The head of our toy rover is a small open box, and we need its side, 100,000 a year. One design should serve left and right.

Measure from the face's back at mid-height; distances run rearward and up. Three 3 mm sheets meet the side at right angles, each with a tab 3 mm long:

- the face, 25 mm high, from -3 to 0, with a tab 9 mm high centred on height 0;
- the floor, from 0.3 to 21.3, with a tab 8 mm long centred at 10.5 and height -6.5;
- the top, from 0.3 to 29.3, with a tab 8 mm long centred at 12 and height 8.

The side should cover the ends of all three. It is pressed on by hand and must hold them without glue. A knock on the face brings 5 N rearward into each side. Children will hold the rover by the head, so corners must be kind to fingers.

Three tabs at fixed places ask for three accurate slots in a flat sheet, so this is laser-cut 3 mm plywood. The tabs then end flush with the outside. As the cuts run straight through, either face may point outward, so the piece fits both sides.

Each slot is 2.96 mm wide and 0.1 mm shorter than its tab, which gives the grip. Two slots lie level and one upright, so the sheets lock one another square. The face's tab bears on the slot's rear edge in a knock, and 5 N is little for that.

The outline is 37 mm long and 25 mm high. It starts 2.5 mm ahead of the face, which leaves 2.5 mm of wood in front of the upright slot. The upper slot keeps 3 mm to the top edge. At the back the lower corner is cut away on a slope, from 28 mm long at the chin to the full 37 mm, and still covers the floor's end. All outer corners have 3 mm radii.

CAD program (CadQuery, mm):

```python
"""Cheek. The origin is the middle of the front edge."""

import cadquery as cq

PLY = 3  # the slots follow the thickness that the batch measures
TAB = 8
GRIP = 0.1  # a slot is so much shorter than its tab
SLOT_W = PLY - 0.04  # pinches the tab's faces
CORNER_R = 3
POST_Y = -17
HEAD_H = 25
FACE_TAB = 9
FACE_BACK = -27.5
CHEEK_NOSE, CHEEK_L, CHEEK_CHIN, CHEEK_BACK_H = 2.5, 37, 28, 8
HEAD_FLOOR_Z, HEAD_TOP_Z = -8, 6.5  # undersides
HEAD_FLOOR_TAB_Y, HEAD_TOP_TAB_Y = POST_Y - FACE_BACK, 12  # behind the face

top, face_back = HEAD_H / 2, CHEEK_NOSE + PLY
cheek = (
    cq.Workplane("XY")
    .polyline([(0, -top), (CHEEK_CHIN, -top), (CHEEK_L, top - CHEEK_BACK_H), (CHEEK_L, top), (0, top)])
    .close()
    .extrude(PLY)
    .edges("|Z")
    .fillet(CORNER_R)
    .pushPoints([(face_back - PLY / 2, 0)])
    .rect(SLOT_W, FACE_TAB - GRIP)
    .cutBlind(PLY)
    .pushPoints([(face_back + HEAD_FLOOR_TAB_Y, HEAD_FLOOR_Z + PLY / 2), (face_back + HEAD_TOP_TAB_Y, HEAD_TOP_Z + PLY / 2)])
    .rect(TAB - GRIP, SLOT_W)
    .cutBlind(PLY)
)

result = cheek
```
